A nylon track wheel, 46 mm wide with a 59.9 bore, needs a metal centre, because bearing seats in nylon grow loose when damp. The centre holds two 6204 ball bearings, 47 outside and 14 wide, flush with the wheel's two faces. On the axle a spacer 18 long keeps their inner rings apart, and a nut clamps the rings and spacer together. That clamping must not load the balls. The wheel carries up to 2,200 N, turns at about 160 rpm in mud and water, and must not creep sideways or turn on its centre. The yearly need is 300.

The nut's force has to stay in the inner rings, so the shoulders behind the outer rings stand 17.8 mm apart, 0.2 less than the spacer. The outer rings are then not squeezed apart, but their press fit holds them wherever they are pushed. So the bearing at the flange's end goes home on its shoulder, and after the spacer the other is pressed on both its rings at once, only until its inner ring meets the spacer. That leaves the 0.2 behind its outer ring; pushed on to the shoulder, it would load the balls.

I turn the hub from 6061-T6 and anodise it with the seats masked. The seats are 46.98, a light press for the rings, and the shoulders are 3 mm high.

Outside, a 60 mm knurled surface grips the nylon. A flange, 66 across and 3 thick, stops the wheel on one side and a circlip on the other. The groove starts 0.5 beyond the wheel's face, since nylon swells. The hub runs on 5.3 mm past the groove to back up the ring.

The wall is 6.5 mm, and 5 under the groove.

The model, in FreeCAD:

```python
"""Idler hub."""

import FreeCAD as App
import Part
from FreeCAD import Vector

EDGE = 0.5  # chamfer of turned edges and lead-ins
IDLER_D = 180
B6204 = (20, 47, 14, 28.6)
END_PLAY = 0.2
WHEEL_W = 46  # between the track's rows of teeth
IDLER_HUB = dict(bearing=B6204, outside=60, clip=(57, 2.15, 2))  # DIN 471 60
RING_PRESS = 0.02  # of the outer rings: the middle of N7
SHOULDER = 3  # behind the outer rings, and behind the nylon
WHEEL_CLIP_AT = WHEEL_W / 2 + 0.5  # room for damp nylon to swell
WHEEL_HUB_END = 31


def turned(profile):
    """Solid turned about the z axis, from (diameter, z) or (diameter, z, chamfer)."""
    corners = [Vector(p[0] / 2, 0, p[1]) for p in profile]
    points = []
    for i, p in enumerate(profile):
        corner = corners[i]
        if len(p) == 3:
            for neighbour in (corners[i - 1], corners[(i + 1) % len(corners)]):
                direction = (neighbour - corner).normalize()
                points.append(corner + direction * p[2])
        else:
            points.append(corner)
    section = Part.Face(Part.makePolygon(points + points[:1]))
    return section.revolve(Vector(0, 0, 0), Vector(0, 0, 1), 360)


def groove(inner, outer, start, width):
    return turned([(inner, start), (outer, start), (outer, start + width), (inner, start + width)])


def wheel_hub_profile(bearing, outside, clip):
    """The shoulders stand closer than the spacer is long, so the axle's nut doesn't load the balls."""
    seat, land, flange = bearing[1] - RING_PRESS, bearing[1] - 2 * SHOULDER, outside + 2 * SHOULDER
    back, step = -WHEEL_W / 2 - SHOULDER, WHEEL_W / 2 - bearing[2]
    return [(seat, back, EDGE), (flange, back, EDGE), (flange, -WHEEL_W / 2), (outside, -WHEEL_W / 2), (outside, WHEEL_HUB_END, 2 * EDGE), (seat, WHEEL_HUB_END, EDGE),
            (seat, step - END_PLAY), (land, step - END_PLAY), (land, -step), (seat, -step)]


sizes = IDLER_HUB

root, width, _ = sizes["clip"]
hub = turned(wheel_hub_profile(**sizes))
hub = hub.cut(groove(root, IDLER_D, WHEEL_CLIP_AT, width))

result = hub
Part.show(result)
```
